- This sliding bar guides the fork of a belt skimmer's tail pulley and passes the tensioning spring's force to it.
- Datum: the fork's top face, z up along the bar's axis, in mm, at the working place.
- Fork: 3 thick, with a mortise 4.15 × 20.05, long side parallel to the tail axle.
- Guide tube: 25 outside, 20 H7 bore from z = 16 to 87.5, closed by a plate at z = 88. The bar moves 15 up and 4 down.
- Spring: 16.5 outside, 58 long at work, standing between plate and bar; 73 N, or 99 N pushed up.
- A shoulder screw at z = 26, parallel to the axle, rides in the tube's slot: shoulder 5 × 6, thread M4 × 8.
- The tail axle must stay level to about 0.1°.
- Knocks: 100 N sideways at z = −50, or 3.65 N·m of twist.
- Partly submerged in coolant under oil, 60 °C. Make 1,500 a year.

Tube and spring compete for the same length. With the spring standing on top of a plain bar, only 72 − 58 = 14 mm would be guided. I therefore sink the spring 42 mm into a cup, and 56 mm is guided at work. At 19.9 mm diameter the play is 0.1 mm, so the tilt is 0.1 / 56 rad, or 0.1°.

The bar is turned from stainless 316, which suits the wet bath, then milled. It is 72 mm long, which leaves 1 mm below the plate when pushed right up. The 17.5 mm cup gives the spring 0.5 mm all round and leaves a 1.2 mm wall.

The guide screw sits on a milled flat below the cup, with 2 mm of metal between its thread and the cup's floor. A twisting knock loads it with about 3,650 / 11.3 = 320 N, which is to be tested.

A 4 × 3 mm tenon places the fork for welding. Even alone, it would take the sideways knock at 100 × 50 / 53 mm³ = 94 MPa, against a yield of 205 MPa.

The part in FreeCAD (millimetres):

```python
"""Stabilizer bar."""

import FreeCAD as App
import Part
from FreeCAD import Vector

M4 = 4
M4_CORE = 3.3
TENON_W = 4
TENON_H = 3
BAR_D, BAR_L, BAR_CHAMFER, CUP_D, CUP_DEPTH = 19.9, 72, 0.8, 17.5, 42  # oiled; the spring stands in its cup, and 56 is guided at work
GUIDE_AT = 46
SEAT_W = 6
SEAT_DEPTH = 2
GUIDE_TAP, GUIDE_DRILL = 10, 13

# Bar and tenon share one round; the tenon is left between two flats below z = 0
bar = Part.makeCylinder(BAR_D / 2, BAR_L + TENON_H, Vector(0, 0, -TENON_H))
top_edge = [e for e in bar.Edges if e.BoundBox.ZMin > BAR_L - 0.1]
bar = bar.makeChamfer(BAR_CHAMFER, top_edge)
for x in (TENON_W / 2, -TENON_W / 2 - BAR_D):
    bar = bar.cut(Part.makeBox(BAR_D, 2 * BAR_D, 2 * TENON_H, Vector(x, -BAR_D, -2 * TENON_H)))

# Spring cup
bar = bar.cut(Part.makeCylinder(CUP_D / 2, CUP_DEPTH, Vector(0, 0, BAR_L - CUP_DEPTH)))

# Guide seat on the -y side, with its stepped hole
seat_y = -(BAR_D / 2 - SEAT_DEPTH)
guide_z = BAR_L - GUIDE_AT
bar = bar.cut(Part.makeBox(BAR_D, BAR_D, SEAT_W, Vector(-BAR_D / 2, seat_y - BAR_D, guide_z - SEAT_W / 2)))
guide = Vector(0, seat_y, guide_z)
bar = bar.cut(Part.makeCylinder(M4 / 2, GUIDE_TAP, guide, Vector(0, 1, 0)))
bar = bar.cut(Part.makeCylinder(M4_CORE / 2, GUIDE_DRILL, guide, Vector(0, 1, 0)))

result = bar
Part.show(result)
```
